A hand-turned display crank has pins on alternate sides of its axis. This link joins one pin to the next. Datum: the link's mid-plane on the crank axis.

- Two 3.8 mm pins, 9.5 mm either side of the axis, one from each face. Their ends are 2.8 mm over a flat that looks towards the axis, 4.75 mm long on one pin and 5.6 mm on the other.
- Each flat's shoulder must stop 4.95 mm from the mid-plane.
- Round each pin turns a spacer, bored 6.8 mm wide and 3.8 mm deep at this end. It needs a running face 2.95 mm from the mid-plane.
- Piston skirts pass 4.3 mm from the mid-plane, with 0.4 mm of play.
- Bending or twisting 145 N mm from a finger on the crank; torque 0.05 N m.
- Joints must line up without a jig and be glued after assembly. 40 a year.

The two pins stand opposite each other, so the link is a straight dog-bone. It is printed in PLA on its edge, with the layers running its full length. At 4.5 mm square it sees 145 / 14.7 = 10 MPa in bending, against some 45, and clears the skirts by 4.3 - 0.4 - 2.25 = 1.65 mm with their play taken up.

A 4.5 mm plate is thin for gripping a pin. A 6.2 mm boss therefore stands up inside each spacer and makes the socket 5.3 mm deep. Its faced end stops the pin's shoulder, and a 7.8 mm collar at its foot is the spacer's running face.

The sockets are D-shaped and broached to 0.02 mm of play, which sets the pins' angle. Being blind, each ends in a room 1 mm wider than the pin and 1.2 mm long, where the broach leaves its shavings. They are blown out through a 1 mm port, and thin glue later goes in the same way.

CAD program (build123d, mm):

```python
"""Outer web. The crank axis is Z. One face of the link lies at Z = 0, so the brief's mid-plane is at Z = 2.25."""

from build123d import *

THROW = 9.5
RUN_HOLE, RUN_PLAY = 4, 0.2  # big ends and spacers, reamed for drawn steel rod
KEY_GAP = 0.02  # a push fit in a broached socket
LEAD_IN = 0.3
PIN_D, PIN_OVER_FLAT = RUN_HOLE - RUN_PLAY, 2.8
WEB_T, WEB_W, WEB_EYE_D, WEB_BLEND, WEB_ROUND = 4.5, 4.5, 8.4, 2, 0.5
COLLAR_D, COLLAR_T = 7.8, 0.7  # round the foot of each boss: the spacer runs against it
BOSS_D = 6.2
BOSS_L = 2
CHIP_ROOM_GAP, CHIP_ROOM_L, CHIP_ROOM_FLOOR = 1, 1.2, 0.7  # an undercut at the end of each web socket, that much wider than the pin: it takes the broach's shavings
PORT_D, PORT_Z = 1, 1.7  # shavings are blown out through it, and it takes thin cyanoacrylate once the pin is home
WEB_BOSS_FACE = WEB_T + COLLAR_T + BOSS_L
WEB_SOCKET = WEB_BOSS_FACE - CHIP_ROOM_FLOOR - CHIP_ROOM_L
PIN_KEY = (PIN_D, PIN_OVER_FLAT)
WEB_EYES = (Pos(THROW, 0, 0), Pos(-THROW, 0, WEB_T) * Rot(0, 180, 0))  # from each eye's closed face toward its boss
OUTER_PORT_SIDE = 1
ON_BED = (Align.CENTER, Align.CENTER, Align.MIN)


def key_section(key, gap):
    """The socket for a flatted end of a crankpin, with its flat toward +X."""
    diameter, over_flat = key
    with BuildSketch() as section:
        Circle((diameter + gap) / 2)
        with Locations((over_flat - diameter / 2 + gap / 2, 0)):
            Rectangle(diameter, 2 * diameter, align=(Align.MIN, Align.CENTER), mode=Mode.SUBTRACT)
    return section.sketch


def key_socket(key, depth):
    """What a keyed socket takes away, from its mouth at Z = 0 up to that depth, with a lead-in."""
    with BuildPart() as socket:
        extrude(key_section(key, KEY_GAP), amount=depth)
        with BuildSketch():
            add(key_section(key, KEY_GAP + 2 * LEAD_IN))
        with BuildSketch(Plane.XY.offset(LEAD_IN)):
            add(key_section(key, KEY_GAP))
        loft(ruled=True)
    return socket.part


def rims(part, diameter):
    """A part's circular edges of that diameter, from the lowest up."""
    return part.edges().filter_by(GeomType.CIRCLE).filter_by(lambda e: abs(2 * e.radius - diameter) < 1e-6).sort_by(Axis.Z)


def inside_corners(sketch, near, far):
    """The corners of an outline that lie between two distances from the Y axis."""
    return [v for v in sketch.vertices() if near < abs(v.X) < far and abs(v.Y) > 1e-3]


port_side = OUTER_PORT_SIDE

socket = key_socket(PIN_KEY, WEB_SOCKET)
with BuildPart() as chip_room:
    extrude(key_section(PIN_KEY, CHIP_ROOM_GAP), amount=CHIP_ROOM_L)
with BuildPart() as web:
    with BuildSketch() as outline:
        Rectangle(2 * THROW, WEB_W)
        with GridLocations(2 * THROW, 0, 2, 1):
            Circle(WEB_EYE_D / 2)
        fillet(inside_corners(outline, 0, THROW), WEB_BLEND)
    extrude(amount=WEB_T)
    fillet(web.edges().group_by(Axis.Z)[0] + web.edges().group_by(Axis.Z)[-1], WEB_ROUND)
    with Locations(*WEB_EYES):
        with Locations((0, 0, WEB_T - WEB_ROUND)):
            Cylinder(COLLAR_D / 2, WEB_ROUND + COLLAR_T, align=ON_BED)
        with Locations((0, 0, WEB_T + COLLAR_T)):
            Cylinder(BOSS_D / 2, BOSS_L, align=ON_BED)
    chamfer([rims(web, BOSS_D)[0], rims(web, BOSS_D)[-1]], LEAD_IN)
    with Locations(*WEB_EYES):
        with Locations(Pos(0, 0, WEB_BOSS_FACE) * Rot(0, 180, 0)):
            add(socket, mode=Mode.SUBTRACT)
            with Locations((0, 0, WEB_SOCKET)):
                add(chip_room.part, mode=Mode.SUBTRACT)
        with Locations((0, 0, PORT_Z)):
            Cylinder(PORT_D / 2, WEB_EYE_D, rotation=(-90 * port_side, 0, 0), align=ON_BED, mode=Mode.SUBTRACT)

result = web.part
```
